In a punch holder, a stack of disc springs pushes a ring against the underside of the head that the ram strikes. Design that ring. Heights run from the head's face.

- Head: flat ring, 56 mm outside, bearing at 0.
- Discs: 90 mm rims bearing at 11.3 mm, with 7.5 kN at rest and 16.8 kN at full stroke, up to 400 times a minute.
- Bushing: M45 x 1.5 outside thread with a 1 mm end chamfer. Its end must stop at 1.5 mm, which sets the preload. The discs are then pressed 7.2 mm in all.
- A 39.95 mm shaft turns inside the bushing and passes through the ring.
- Cover: a tube of 90.8 mm bore and 94 mm outside, pressed on from the disc side until its end is at 2 mm.
- It is fitted and removed from the head side with a hand tool, the head being off.
- Dust and oil; 1,500 a year.

The ring must carry a rim load at 90 mm into a head only 56 mm wide, so it bends like a dished plate. At 11.3 mm thick, 16.8 kN gives about 135 MPa at the thread's diameter, the tool holes neglected. 42CrMo4 takes that easily.

I turn it from hollow bar. The face is induction-hardened, because the disc rims rub on it, then ground. Last, the whole ring is blackened against rust.

A 1.5 mm lip stops the bushing, so the preload comes from a turned step and not from the fitter. The bushing enters 9.8 mm deep and the discs take up the last 7.2 mm. That leaves 2.6 mm, enough for a full turn of thread past the chamfer before they bear. The lip's 40.4 mm bore clears the shaft.

The outside is 90.88 mm, 0.08 mm over the cover's bore, with a 94 mm rim as its stop. Four 4 mm holes, 5 mm deep on a 52 mm circle, take a pin spanner and vanish under the head.

The model, in FreeCAD:

```python
"""Spring seat."""

import FreeCAD as App
import Part
from FreeCAD import Vector

RELIEF_W, RELIEF_R = 2.5, 0.8
WHEEL_RELIEF = (0.3, RELIEF_W, 1.1)  # depth, width and ramp at ground shoulders, DIN 509 E
NUT_RELIEF = (0.2, RELIEF_W, 0.35)
FLANGE_EDGE = 0.3
COVER_D = 94
COVER_R = 1.1
COVER_BORE = 90.8
SEAT_D, SEAT_T, SEAT_RIM = COVER_BORE + 0.08, 11.3, 2  # the cover is pressed on, up to the rim
SEAT_THREAD = 45
SEAT_LIP = 1.5
SEAT_BORE = 40.4
SPANNER_D, SPANNER_DEEP, SPANNER_CIRCLE, SPANNER_HOLES = 4, 5, 52, 4  # for a pin spanner


def half_section(*corners):
    """The face of a turned piece, from (diameter, z) corners; a third number rounds a square corner."""
    points = [Vector(d / 2, 0, z) for d, z, *_ in corners]
    arcs, ends = [], []
    for i, (p, corner) in enumerate(zip(points, corners)):
        if len(corner) == 3:
            radius = corner[2]
            u = (points[i - 1] - p).normalize()
            v = (points[(i + 1) % len(points)] - p).normalize()
            start, end = p + u * radius, p + v * radius
            middle = p + (u + v) * (radius * (1 - 0.5 ** 0.5))
            arcs.append(Part.Arc(start, middle, end).toShape())
            ends.append((start, end))
        else:
            arcs.append(None)
            ends.append((p, p))
    edges = []
    for i, arc in enumerate(arcs):
        if arc:
            edges.append(arc)
        edges.append(Part.makeLine(ends[i][1], ends[(i + 1) % len(ends)][0]))
    return Part.Face(Part.Wire(edges))


def relief(d, z, way=1, inside=False, form=WHEEL_RELIEF, radius=RELIEF_R):
    """The corners of a relief, from the diameter d, which lies this way along z, to its shoulder."""
    depth, width, ramp = form
    root = d + 2 * depth * (1 if inside else -1)
    return [(d, z + way * width), (root, z + way * (width - ramp)), (root, z, radius)]


def turned(*corners):
    """The piece turned about the z axis from these corners."""
    return half_section(*corners).revolve(Vector(0, 0, 0), Vector(0, 0, 1), 360)


def blind_hole(d, depth):
    """The tool for a hole up from the origin, with the drill's point over it."""
    return turned((0, 0), (d, 0), (d, depth), (0, depth + 0.3 * d))


seat = turned(
    (SEAT_BORE, 0), (COVER_D, 0, COVER_R), (COVER_D, SEAT_RIM), *reversed(relief(SEAT_D, SEAT_RIM)),
    (SEAT_D, SEAT_T - FLANGE_EDGE), (SEAT_D - 2 * FLANGE_EDGE, SEAT_T), (SEAT_THREAD, SEAT_T),
    *relief(SEAT_THREAD, SEAT_LIP, inside=True, form=NUT_RELIEF), (SEAT_BORE, SEAT_LIP))

hole = blind_hole(SPANNER_D, SPANNER_DEEP).translated(Vector(SPANNER_CIRCLE / 2, 0, 0))
holes = [hole.rotated(Vector(0, 0, 0), Vector(0, 0, 1), i * 360 / SPANNER_HOLES) for i in range(SPANNER_HOLES)]

result = seat.cut(holes)
Part.show(result)
```
